- A ring that turns with the shaft of a fruit crusher where the shaft passes through the hopper's wall. It passes the clamping force from the roller to the clip or nut outside.
- Shaft: hexagon, 14 mm across flats. At the nut's end the hexagon stops 52.5 mm from the middle, and a round neck of 12 mm follows, so only the inner 2 mm of that ring sits on the hexagon.
- From the machine's middle: the roller ends at 50.5 mm, and the clip or nut begins at 54.5 mm.
- The wall lies between 52.5 and 53.3 mm. Its slot is 25 mm wide, centred on the shaft, and the ring must never rub in it.
- Clamping force about 1 kN.
- In contact with fruit and juice; hosed.
- Four per machine, so 40,000 a year.

The gap fixes the length at 4 mm. An outside diameter of 21 mm leaves 2 mm all round in the slot, enough for bearing play and a hopper that sits slightly off centre. Between the corners of the hexagon bore and the outside, 2.3 mm of wall remains.

Acetal suits it: it takes up little water, so the clamped length stays put, and it needs no corrosion protection. Over the whole end face, 1 kN would give about 6 MPa. The clip is open on one side and covers only part of the face; even on half of it the pressure is about 12 MPa, well below acetal's yield of some 60 MPa.

The bore is 14.2 mm across flats, for an easy fit on the bar, with slightly rounded corners. Bore and rim have half a degree of draft. The ring is injection moulded with its gate on the rim, because a gate mark on an end face would lengthen the clamped stack.

CAD program (FreeCAD, mm):

```python
"""Gear spacer. Turns in the slot of the hopper's wall, and keeps the clip, or the nut, clear of it.
z = 0 is the face on the roller, 50.5 mm from the machine's middle; z points outward."""

import math

import FreeCAD as App
import Part
from FreeCAD import Vector

DRAFT = 1
FILLET = 1
RUNNING_PLAY = 0.2
GEAR_SPACER_L = 4
HEX = 14
HEX_BORE = HEX + RUNNING_PLAY
SPACER_HUB_D = 21


def hex_hole(z, growth):
    """Keys the ring to the shaft's hexagon."""
    radius = FILLET / 2 + growth
    corner = (HEX_BORE / 2 - FILLET / 2) / math.cos(math.radians(30))
    arcs = []
    for i in range(6):
        angle = math.radians(30 + 60 * i)
        centre = Vector(corner * math.cos(angle), corner * math.sin(angle), z)
        circle = Part.Circle(centre, Vector(0, 0, 1), radius)
        arcs.append(Part.ArcOfCircle(circle, math.radians(60 * i), math.radians(60 * (i + 1))))
    edges = []
    for i in range(6):
        edges.append(Part.LineSegment(arcs[i - 1].EndPoint, arcs[i].StartPoint).toShape())
        edges.append(arcs[i].toShape())
    return Part.Wire(edges)


draft_offset = GEAR_SPACER_L * math.tan(math.radians(DRAFT / 2))

# The bore is narrowest at the top face and widens downwards
bore = Part.makeLoft([hex_hole(0, draft_offset), hex_hole(GEAR_SPACER_L, 0)], True, True)
bore.rotate(Vector(0, 0, 0), Vector(0, 0, 1), 30)

ring = Part.makeCone(SPACER_HUB_D / 2, SPACER_HUB_D / 2 - draft_offset, GEAR_SPACER_L).cut(bore)

result = ring
Part.show(result)
```
